A crawler's rear gearbox sits left of the middle, so its right axle tube is long. It carries a bearing at each end and a 5 mm shaft between them. Distances run to the right from the car's middle; angles count from the rear, upward.

- Gearbox: face at -15 mm, 15 mm bore, M2.5 threads on radius 10.5 at 20, 140 and 260°.
- Output bearing, 12 x 3.5 mm, from -22.5 to -19 mm, inside the gearbox.
- Link bracket: flat base 5.5 mm from the axis, facing 153°, from 65 to 79.5 mm; M2.5 screws at 76 mm, 4.2 to each side.
- Wheel bearing, 11 x 4 mm, from 83.3 to 87.3 mm, clamped by a cap with an M14 x 0.5 thread that starts at 81.8 mm. A 6.4 mm shaft collar turns just inside it.

A tyre knock bends the tube with 3.55 N m. Wet grit; 150 a year.

Turned from 7075 bar, the tube is 109 mm long, with its flange and one flat milled afterwards.

Its spigot is 7.5 mm long, because the output bearing sits that deep in the gearbox. An 11.99 mm seat in a 14.975 mm spigot leaves 1.5 mm of wall. The flange is 6 mm thick. The plain length is 12 mm outside and 5.5 inside, where the knock gives about 3550/162 = 22 MPa. The narrow bore runs for 100 mm, or 18 diameters, so it has to be drilled with care.

A 16.5 mm collar from 71.5 to 81.5 mm gives the bracket's flat its width. Beyond it comes the M14 x 0.5 thread. The nose stops at 86.5 mm, so the wheel bearing stands 0.8 mm proud and the cap clamps the bearing, not the tube. An 8 mm recess behind the bearing clears the shaft's collar.

The part in build123d (millimetres):

```python
"""Rear right tube. z runs to the right from the car's middle, x to the rear and y down, so the brief's upward angles turn toward -y."""

from math import acos, atan2, cos, degrees, dist, radians, sin
from build123d import *

def polar(centre, radius, angle):
    return (centre[0] + radius * cos(radians(angle)), centre[1] + radius * sin(radians(angle)))


HOUSING_TILT = 10  # the front gearbox rises toward the rear
CASTER = 25
KINGPIN_X = 87
EDGE = 0.3  # lead-in chamfer
PLAY = 0.05
CLEAR = {2: 2.2, 2.5: 2.7, 3: 3.2, 4: 4.2}
PITCH = {2: 0.4, 2.5: 0.45, 3: 0.5, 4: 0.7}
TAP_LEAD = 0.8  # a fine thread ends in a plain pilot this long, so that it stays clear of the tap's last turns
SPOOL_BEARING = (8, 12, 3.5)
AXLE_BEARING = (5, 11, 4)
KNUCKLE_BEARING = (5, 13, 4)  # bears 430 N at rest; a 50 N side knock on the tyre gives it 320
KINGPIN_BEARING = (3, 10, 4)
SEAT_GRIP = 0.01
SPOOL_SEAT, AXLE_SEAT, KNUCKLE_SEAT, KINGPIN_SEAT = (size[1] - SEAT_GRIP for size in (SPOOL_BEARING, AXLE_BEARING, KNUCKLE_BEARING, KINGPIN_BEARING))
COUNTER_WHEEL = (0.6, 41, -0.3, 8, 12)
WALL, CASE_W = 4, 18.5
SPOOL_NEAR = COUNTER_WHEEL[3] - 0.5  # the spool's near bearing lies close beside the counter wheel, which keeps the front box's nose narrow
AXLE = (0, 0)
SPIGOT_D, FLANGE_PCR, FLANGE_SCREWS = 15, 10.5, {"Front": (60, 180, 300), "Rear": (20, 140, 260)}
CASE_FILLET = 3.1
FRONT_CASE_X, REAR_CASE_X, BOX_W = -38.5, 15, CASE_W + WALL
FLANGE_STEP = (FLANGE_PCR / 2, 6)
TUBE_BORE, COLLAR_D, FLAT = 5.5, 16.5, 5.5
FLANGE_R, LOBE_R = 10.5, 2.8
FRONT_TUBE_D, FRONT_COLLAR = 13, (56.5, 66)
REAR_TUBE_D, REAR_COLLAR, REAR_NOSE_D, REAR_END = 12, (71.5, 81.5), 14, 87.3
REAR_SEAT, NOSE_END = REAR_END - AXLE_BEARING[2], REAR_END - TAP_LEAD  # the bearing stands proud of the nose, and a screwed cap clamps it
MOUNT_L = 14.5
MOUNT_SCREW = (11, 4.2)  # along from the ear's inner face, to each side
FRONT_MOUNT, REAR_MOUNT = (49.5, 5), (65, 153)  # x of the ear's inner face, direction from the rear
BRACKET_SEAT = 6
BRACKET_W = 6.8
BRACKET_SCREWS = [-3.3 + 15.3 * k for k in range(4)]
BRACKET_FLAT_END = BRACKET_SCREWS[-1] + BRACKET_W
SERVO_FLAT = (5.1, (-1.3, 40.7))  # behind the tube, for the servo's 40 x 20 case: from the axle, span
HUB_MOUTH = -7.5
HUB_LIP = 1
HUB_SCREW_X = -17.2
SHAFT_COLLAR = (6.4, 1)
TUBE_END = KINGPIN_X + HUB_MOUTH - HUB_LIP - AXLE_BEARING[2]
TUBES = {"Front left tube": (FRONT_CASE_X + BOX_W, 1, 6, WALL), "Front right tube": (FRONT_CASE_X + FLANGE_STEP[1], -1, 3.5, SPOOL_NEAR - FLANGE_STEP[1]),
         "Rear left tube": (REAR_CASE_X + BOX_W, 1, 2, WALL), "Rear right tube": (REAR_CASE_X, -1, 6, SPOOL_NEAR)}


def tube_lands(name):
    """Outside and inside of an axle tube; z is the distance from the vehicle's middle."""
    x, side, flange, spigot = TUBES[name]
    face = x * side
    depth = face - spigot + SPOOL_BEARING[2]
    outside = [(SPIGOT_D - PLAY / 2, face - spigot, face), (2 * (FLANGE_PCR + LOBE_R), face, face + flange)]
    inside = [(SPOOL_SEAT, face - spigot, depth), (SPOOL_BEARING[1] - 1.5, depth, depth + 0.5)]
    if name.startswith("Front"):
        outside += [(FRONT_TUBE_D, face + flange, FRONT_COLLAR[0]), (COLLAR_D, *FRONT_COLLAR), (AXLE_SEAT - PLAY / 2, FRONT_COLLAR[1], TUBE_END)]
        inside += [(TUBE_BORE, depth + 0.5, TUBE_END - 0.5), (AXLE_BEARING[1] - 3, TUBE_END - 0.5, TUBE_END)]
    else:
        recess = REAR_SEAT - SHAFT_COLLAR[1] - 0.5
        outside += [(REAR_TUBE_D, face + flange, REAR_COLLAR[0]), (COLLAR_D, *REAR_COLLAR), (REAR_NOSE_D - 0.7, REAR_COLLAR[1], REAR_COLLAR[1] + 1), (REAR_NOSE_D, REAR_COLLAR[1] + 1, NOSE_END - TAP_LEAD),
                    (REAR_NOSE_D - 0.6, NOSE_END - TAP_LEAD, NOSE_END)]
        inside += [(TUBE_BORE, depth + 0.5, recess), (AXLE_BEARING[1] - 3, recess, REAR_SEAT), (AXLE_SEAT, REAR_SEAT, NOSE_END)]
    return outside, inside


UP = (Align.CENTER, Align.CENTER, Align.MIN)
DOWN = (Align.CENTER, Align.CENTER, Align.MAX)


def discs(centres_, radius):
    return [Face(Wire.make_circle(radius, Plane((*c, 0)))) for c in centres_]


def lobed(lobes, radius):
    """The outline round a ring of discs (centre, radius), counter-clockwise, with a fillet between each and the next."""
    way = lambda a, b: degrees(atan2(b[1] - a[1], b[0] - a[0]))
    fillets, edges = [], []
    for (a, ra), (b, rb) in zip(lobes, lobes[1:] + lobes[:1]):
        lean = degrees(acos(((ra + radius) ** 2 + dist(a, b) ** 2 - (rb + radius) ** 2) / (2 * (ra + radius) * dist(a, b))))
        fillets.append(polar(a, ra + radius, way(a, b) - lean))
    arc = lambda c, r, start, sweep_: Edge.make_three_point_arc(*((*polar(c, r, start + sweep_ * t), 0) for t in (0, 0.5, 1)))
    for k, (c, r) in enumerate(lobes):
        before, after, following = fillets[k - 1], fillets[k], lobes[(k + 1) % len(lobes)][0]
        edges += [arc(c, r, way(c, before), (way(c, after) - way(c, before)) % 360), arc(after, radius, way(after, c), -((way(after, c) - way(after, following)) % 360))]
    return Face(Wire(edges))


def contour(lands, hollow=False, edge=EDGE):
    """The (radius, z) corners of a row of lands, with the edges that stand out chamfered."""
    points, out = [], -1 if hollow else 1
    for k, (d, z0, z1) in enumerate(lands):
        for z, way, other in ((z0, 1, lands[k - 1] if k else None), (z1, -1, lands[k + 1] if k + 1 < len(lands) else None)):
            step = 2 * edge if other is None else out * (d - other[0]) / 2 * (abs(other[1 + (way > 0)] - z) < 1e-6)
            c = min(edge, step / 2, (z1 - z0) / 4) if other is None or step > 0.3 and not hollow else 0
            points += [(d / 2 - out * c, z), (d / 2, z + way * c)][::way]
    return [p for k, p in enumerate(points) if not k or dist(p, points[k - 1]) > 1e-6]


def lathe_section(outside, inside=None, edge=EDGE):
    """Half the section of a turned piece, to be revolved about z."""
    outer = contour(outside, edge=edge)
    first, last = outer[0][1], outer[-1][1]
    inner = contour(inside, True, edge) if inside else [(0, first), (0, last)]
    if inner[0][1] > first + 1e-6:
        inner = [(0, first), (0, inner[0][1]), (inside[0][0] / 2, inner[0][1])] + inner[2:]
    if inner[-1][1] < last - 1e-6:
        inner = inner[:-2] + [(inside[-1][0] / 2, inner[-1][1]), (0, inner[-1][1]), (0, last)]
    return Face(Wire.make_polygon([(r, 0, z) for r, z in outer + inner[::-1]]))


def bore(plane, places, d, depth):
    """Plain holes, down from a plane."""
    with Locations(plane), Locations(*places):
        Cylinder(d / 2, depth, align=DOWN, mode=Mode.SUBTRACT)


def tap_drill_depth(d, depth):
    return depth + 2 * PITCH[d]


def tapped(plane, places, d, depth):
    """Blind threads, down from a plane, with the tap drill running on below them."""
    bore(plane, places, d, depth)
    bore(plane, places, d - PITCH[d], tap_drill_depth(d, depth))


def level(z):
    return Plane.XY.offset(z)


def slab(face, z0, z1, mode=Mode.ADD):
    """A face in the xy plane, extruded from z0 to z1."""
    extrude(Pos(0, 0, z0) * face, z1 - z0, dir=(0, 0, 1), mode=mode)


FLANGE_HOLES = {end: [polar(AXLE, FLANGE_PCR, a) for a in angles] for end, angles in FLANGE_SCREWS.items()}


def flange_outline(holes):
    return lobed([lobe for hole in holes for lobe in ((hole, LOBE_R), (AXLE, FLANGE_R))], CASE_FILLET)


def toward(side, angle, distance, z):
    """A plane in a tube's frame, at a distance from its axis; the angle counts from the rear, upward."""
    way = Vector(cos(radians(angle)), side * sin(radians(angle)), 0)
    return Plane(way * distance + (0, 0, z), x_dir=(0, 0, 1), z_dir=way)


def tube_mount(name):
    """Where the link mount's ear starts, and its direction in the tube's housing."""
    return (FRONT_MOUNT[0], FRONT_MOUNT[1] - HOUSING_TILT) if name.startswith("Front") else REAR_MOUNT


HUB_SCREW_ANGLES = [90 - CASTER - HOUSING_TILT + turn for turn in (0, 180)]
MOUNT_THREAD_L = 4.3


def mount_flat(ear):
    return ear - 0.2, ear + MOUNT_L + 2.2


def cut_flat(side, angle, height, span):
    with Locations(toward(side, angle, height, sum(span) / 2)):
        Box(span[1] - span[0], COLLAR_D, COLLAR_D, align=UP, mode=Mode.SUBTRACT)


name = "Rear right tube"

x, side, flange, _ = TUBES[name]
face, (ear, angle) = x * side, tube_mount(name)
holes = [(a, side * b) for a, b in FLANGE_HOLES[name.split()[0]]]
with BuildPart() as part:
    revolve(lathe_section(*tube_lands(name)), Axis.Z)
    slab(discs([AXLE], FLANGE_PCR + LOBE_R + 1)[0] - flange_outline(holes[::side]), face, face + flange, Mode.SUBTRACT)
    bore(level(face + flange), holes, CLEAR[2.5], flange)
    cut_flat(side, angle, FLAT, mount_flat(ear))
    tapped(toward(side, angle, FLAT, ear), [(MOUNT_SCREW[0], way * MOUNT_SCREW[1]) for way in (1, -1)], 2.5, MOUNT_THREAD_L)
    for a in HUB_SCREW_ANGLES if name.startswith("Front") else []:
        bore(toward(side, a, COLLAR_D / 2, KINGPIN_X), [(HUB_SCREW_X, 0)], 2.5, COLLAR_D / 2)
    if name == "Front left tube":
        cut_flat(side, 90, BRACKET_SEAT, (face + flange, BRACKET_FLAT_END))
        cut_flat(side, 0, *SERVO_FLAT)
        bore(toward(side, 90, BRACKET_SEAT, 0), [(z, 0) for z in BRACKET_SCREWS], 2.5, BRACKET_SEAT)

result = part.part
```
